A stacker's fork is an inverted channel of 7.94 mm steel, 180 mm wide and 55 deep. Alone it is too weak at the heel. Design what strengthens one of its lower edges; with two edges a fork and two forks a truck, that makes 1,200 a year.

Each fork carries 700 kg, centred 600 mm from the heel and spread over pallets up to 1,200 mm deep. Expect 100,000 lifts.

When lowered, the fork drops over a leg on the same centre line. Measured from the heel, the leg is 50 mm to each side of that line as far as 419 mm, then 59.5 mm to each side as far as 674. Keep at least 4 mm clear of it. The channel's inner faces are 82 mm from the line. Nothing may hang below the channel or stand outside it. At the heel the fork meets a thick steel plate. The plate's lower edge is level with the channel's, and it is cut away for the leg to 55 mm on each side of the line.

At the heel the moment is 6,867 N × 0.6 m = 4.12 kN·m. The bare channel would see about 330 MPa at its lower edge, close to yield and hopeless for 100,000 lifts. Metal has to go as low as possible.

A flat bar of S355, 19 mm thick, lies along the lower edge inside the channel and is welded to it and to the heel plate. With two of them the stress falls to about 102 MPa, or 106 once the channel's rounded bends and the 8 mm cable hole through each flange near the heel are counted.

The leg sets the width. At the heel the rib is 27 mm wide and passes the leg by 5. It narrows to 17 mm at 400 mm, before the leg grows wider, and still passes it by 5.5.

It ends at 750 mm. There an evenly loaded 1,200 mm pallet leaves 0.58 kN·m, and the channel alone has about 47 MPa. The tapered outline is laser-cut, and its edges are broken by 0.2 mm.

A heel end cut square would make too weak a joint. The heel plate ends flush with the rib below and toward the leg, so a fillet finds room only along the top. The rib pulls with 516 mm² × 72 MPa = 37 kN, which would put about 270 MPa on a fillet 27 mm long with a 5 mm throat. So the heel end is bevelled at 45° by 8.5 mm from above and from below. That leaves a 2 mm root, and one part still serves both edges. Weld it through to the plate before the channel goes on, and grind the weld flush. The weld then has the rib's whole section, and carries the same 72 MPa.

CAD program (CadQuery, mm):

```python
"""Fork rib."""

import cadquery as cq

T8 = 7.94
T19 = 19.05
EDGE_BREAK = 0.2  # brushed onto the cut edges that a hand meets, on blanks too large for the tumbler
WELD_ROOT = 2  # the face that the 45 degree bevels leave, where a joint is welded through
LEG_W = 100
FORK_W = 180
RIB_L, RIB_Y, RIB_TAPER, RIB_TIP_W = 750, LEG_W / 2 + 5, 400, 17  # the ribs narrow so as to pass the leg where it grows wider; 106 MPa at the heel under the rated load

FORK_INSIDE = FORK_W / 2 - T8


def fork_rib_blank():
    """Lies flat along the lower edge of a fork's flange."""
    return (
        cq.Workplane("XY")
        .polyline([
            (0, RIB_Y),
            (0, FORK_INSIDE),
            (-RIB_L, FORK_INSIDE),
            (-RIB_L, FORK_INSIDE - RIB_TIP_W),
            (-RIB_TAPER, FORK_INSIDE - RIB_TIP_W),
        ])
        .close()
        .extrude(T19)
    )


def make_fork_rib():
    """Its heel end is bevelled from above and below, to be welded through either way up."""
    bevel = (T19 - WELD_ROOT) / 2
    part = fork_rib_blank().faces("|Z").edges().chamfer(EDGE_BREAK)
    for face, root in ((0, bevel), (T19, T19 - bevel)):
        part = part.cut(
            cq.Workplane("XZ")
            .polyline([(0, face), (-bevel, face), (0, root)])
            .close()
            .extrude(FORK_W, both=True)
        )
    return part


result = make_fork_rib()
```
